At 5,000 rpm, this hub joins a robotic mower's razor disc to its motor shaft, with 0.7 N m at peak and sudden jolts from stones. Measured down from the shaft's 12 mm shoulder, the shaft is 10 mm in diameter and 13.5 mm long, with a flat 4.5 mm from its axis and an M5 thread in its end, and the motor's face lies 1 mm above the shoulder. The plastic disc is 3 mm thick, with its upper face 11 mm down, a 16.2 mm bore and three M4 screws from below on a 15 mm radius; wet grass reaches everything, and 20,000 hubs are needed a year.

A disc at this speed must run true, so the bore, the disc's pilot and its flange are turned in one chucking. Aluminium 6061-T6 is light, stands wet grass and takes good threads.

The flange is 42 mm across and 5 mm thick, which supports the plastic disc well outside its screws and gives each M4 screw 5 mm of thread. The 16 mm pilot centres the disc, so the screws only clamp.

The hub is 14 mm long, half a millimetre more than the shaft. A washer under the end screw therefore presses the hub against the shoulder and not the shaft's own end.

Above the flange, a 22 mm boss leaves 6 mm of wall for an M4 set screw. It bears on the shaft's flat and stops the hub from turning when a razor meets a stone.

The part in CadQuery (millimetres):

```python
"""Cutter hub. z points up along the shaft's axis; the shaft's shoulder, where the hub's top bears, is at z = 122."""

import math
import cadquery as cq


def ring_of(radius, count, start=0):
    return [(radius * math.cos(a), radius * math.sin(a)) for a in (math.radians(start + 360 * k / count) for k in range(count))]


WALL = 3
PAN_Z = (96, 126)
DISC_SEAT = 111
DISC_SCREWS = ring_of(15, 3)


def turned(profile):
    """A profile of (radius, z) points, revolved about z."""
    return cq.Workplane("XZ").polyline(profile).close().revolve(360, (0, 0, 0), (0, 1, 0))


HUB_TOP = PAN_Z[1] - 4
HUB_PROFILE = [(7.5, DISC_SEAT - WALL), (8, DISC_SEAT - 2.5), (8, DISC_SEAT), (21, DISC_SEAT), (21, DISC_SEAT + 5), (11, DISC_SEAT + 5), (11, HUB_TOP - 0.5), (10.5, HUB_TOP)]
HUB_SET_Z, HUB_BORE = HUB_TOP - 3, 10


def make_cutter_hub():
    hub = turned([(HUB_BORE / 2, DISC_SEAT - WALL), *HUB_PROFILE, (HUB_BORE / 2, HUB_TOP)])
    disc_holes = cq.Workplane("XY", origin=(0, 0, DISC_SEAT)).pushPoints(DISC_SCREWS).circle(4 / 2).extrude(5)
    set_hole = cq.Workplane("YZ", origin=(0, 0, HUB_SET_Z)).circle(4 / 2).extrude(-12)
    return hub.cut(disc_holes).cut(set_hole)


result = make_cutter_hub()
```
